- Closes a drone's camera case from below and clamps its electronics. Datum: middle of the case at the seam; +x forward, z up.
- Upper half: outline 42 x 24 mm with 8 mm corners, 1 mm wall. Its two screw bosses, for 1.4 x 5 mm tapping screws with 2.7 mm heads, end at z = 0.4, at x = -13 and 5.
- Board: 0.8 mm thick, from z = -0.4 to 0.4, giving off about 0.9 W.
- Lens block: 8 mm high and wide, 4 mm long, at x = 14; 7 mm barrel to the front, in a 10 mm round nose shared by both halves.
- Leads leave through the seam at x = 9, on both sides: three 0.8 mm wires, 1 mm apart, on the left (+y), and the aerial's 1.1 mm lead on the right.
- The floor is at z = -26 when the craft stands; keep 15 mm clear for grass.
- One per craft, 100,000 a year.

Grass clearance allows the case to reach z = -11; it stops at -8.5, which leaves 17.5 mm. The half is an ABS moulding with 1 mm walls that lean 6°, so it leaves the mould easily, and large rounded edges below.

Two hollow posts rise to z = -0.4 and carry the board, so each screw clamps post, board and upper boss in one stack. The screws come from below through 3.2 mm wells, which hide the heads. A 1 mm floor in each well leaves about 3 mm of the screw in the boss.

Four short lips stand 1.2 mm above the seam, just inside the upper wall, and keep the halves from shifting sideways. Ribs cut to the lens block hold it square, and half of the nose surrounds the barrel. Six slots through the floor let out the board's heat. They lie in the direction of pull, so the mould needs no side cores.

The model, in build123d:

```python
"""Camera bottom."""

from math import radians, tan
from build123d import *

WALL, DRAFT, PLAY = 0.9, 0.7, 0.1
LIP_L = 3
LIP_H = 1.2
SMALL, MEDIUM, LONG = [(1.4, length, 1.15, 1.6, 3) for length in (4, 5, 10)]
WELL_D = 3.2
CAMERA = (42, 24)
CAMERA_DOWN = 8.5
CAMERA_R, CAMERA_LEAN, CAMERA_WALL = 8, 6, 1
CAMERA_SCREWS = (-13, 5)
CAMERA_BOARD = (27, 17, 0.8)
CAMERA_LEAD_X = 9
SENSOR, SENSOR_X, BARREL_D, NOSE_D, NOSE_X = (4, 8, 8), 14, 7, 10, 22.5
AERIAL_LEAD = 1.1
UP = (Align.CENTER, Align.CENTER, Align.MIN)
CUT = Mode.SUBTRACT
LEAN = tan(radians(DRAFT))


def post(d, tip, root, mode=Mode.ADD):
    """A boss or cored hole, d across at height tip, that widens by the draft toward height root."""
    ends = (d / 2, d / 2 + abs(root - tip) * LEAN)
    with Locations((0, 0, min(tip, root))):
        Cone(*(ends if tip < root else ends[::-1]), abs(root - tip), align=UP, mode=mode)


def rod(d, low, high, mode=Mode.ADD):
    """A straight pin or seat between two heights."""
    with Locations((0, 0, low)):
        Cylinder(d / 2, high - low, align=UP, mode=mode)


def drafted(outline, root, tip, mode=Mode.ADD, draft=DRAFT):
    """The outline at height root, extruded to height tip and narrowing toward it."""
    face = Face(outline.face().outer_wire())
    solid = Solid.extrude_taper(face, face.normal_at() * abs(tip - root), draft)
    add((solid if face.normal_at().Z * (tip - root) > 0 else solid.mirror(Plane.XY)).translate((0, 0, root)), mode=mode)


def oblong(length, width, r=0):
    with BuildSketch() as outline:
        if r == width / 2:
            SlotOverall(length, width)
        else:
            RectangleRounded(length, width, r) if r else Rectangle(length, width)
    return outline.sketch


def block(length, width, tip, root, mode=Mode.ADD, r=0):
    """A rib or pocket of that size at height tip, that widens by the draft toward height root."""
    more = abs(root - tip) * LEAN
    drafted(oblong(length + 2 * more, width + 2 * more, r and r + more), root, tip, mode)


def camera_body(depth, inset):
    """Half of the camera's case: above its seam for a positive depth, else below."""
    way = 1 if depth > 0 else -1
    with BuildPart() as body:
        drafted(oblong(CAMERA[0] - 2 * inset, CAMERA[1] - 2 * inset, CAMERA_R - inset), 0, depth - way * inset, draft=CAMERA_LEAN)
        fillet(body.faces().sort_by(Axis.Z)[-(way > 0)].edges(), abs(depth) - 2.5 - inset)
    return body.part


def camera_half(depth):
    """The shell with its half of the nose and of the cradle for the lens block."""
    way = 1 if depth > 0 else -1
    with BuildPart() as room:
        add(camera_body(depth, CAMERA_WALL))
        with Locations((SENSOR_X, 0)):
            block(SENSOR[0] + 2 * CAMERA_WALL + 2 * PLAY, CAMERA_WALL, way * 2, depth, CUT)
            block(CAMERA_WALL, SENSOR[1] + 2 * CAMERA_WALL, way * 1, depth, CUT)
        if way < 0:  # under the lips
            with GridLocations(2 * LIP_L + 2, CAMERA[1] - 2 * CAMERA_WALL, 2, 2):
                block(LIP_L + 0.4, 2 * CAMERA_WALL + 0.8, 0, depth, CUT)
    with BuildPart() as nose:
        with BuildSketch(Plane.YZ.offset(CAMERA[0] / 2 - 0.8)):
            Circle(NOSE_D / 2)
        extrude(amount=NOSE_X - CAMERA[0] / 2 + 0.8)
        chamfer(nose.faces().sort_by(Axis.X)[-1].edges(), 0.5)
        split(bisect_by=Plane.XY, keep=Keep.TOP if way > 0 else Keep.BOTTOM)
    with BuildPart() as half:
        add([camera_body(depth, 0), nose.part])
        add(room.part, mode=CUT)
    return half.part


def camera_openings():
    """Room for the lens block and its barrel, and the notches in which the halves grip the leads."""
    with BuildPart() as cuts:
        with Locations((SENSOR_X, 0)):
            Box(SENSOR[0] + 2 * PLAY, SENSOR[1], SENSOR[2])
        with BuildSketch(Plane.YZ.offset(SENSOR_X)):
            Circle(BARREL_D / 2 + PLAY / 2)
        extrude(amount=NOSE_X)
        with Locations((CAMERA_LEAD_X, CAMERA[1] / 2)):
            Box(3.6, 4, 0.8)
        with Locations((CAMERA_LEAD_X, -CAMERA[1] / 2)):
            Box(1.8, 4, AERIAL_LEAD - 2 * PLAY)
    return cuts.part


def camera_vents():
    with BuildPart() as vents:
        with BuildSketch(Plane.XY.offset(-2)):
            with Locations((9, 0)), GridLocations(3, 13, 3, 2):
                SlotOverall(4.4, 1.2, rotation=90)
        extrude(amount=-CAMERA_DOWN)
    return vents.part


seat = -CAMERA_BOARD[2] / 2
with BuildPart() as bottom:
    add(camera_half(-CAMERA_DOWN))
    with GridLocations(2 * LIP_L + 2, CAMERA[1] - 3 * CAMERA_WALL - 0.5, 2, 2):
        block(LIP_L, CAMERA_WALL, LIP_H, 0)
    with Locations(*[(x, 0) for x in CAMERA_SCREWS]):
        post(WELL_D + 2 * CAMERA_WALL, seat, WALL / 2 - CAMERA_DOWN)
        post(WELL_D, seat - CAMERA_WALL, -CAMERA_DOWN, CUT)
        rod(SMALL[3], seat - CAMERA_WALL, 0, CUT)
    add([camera_openings(), camera_vents()], mode=CUT)

result = bottom.part
```
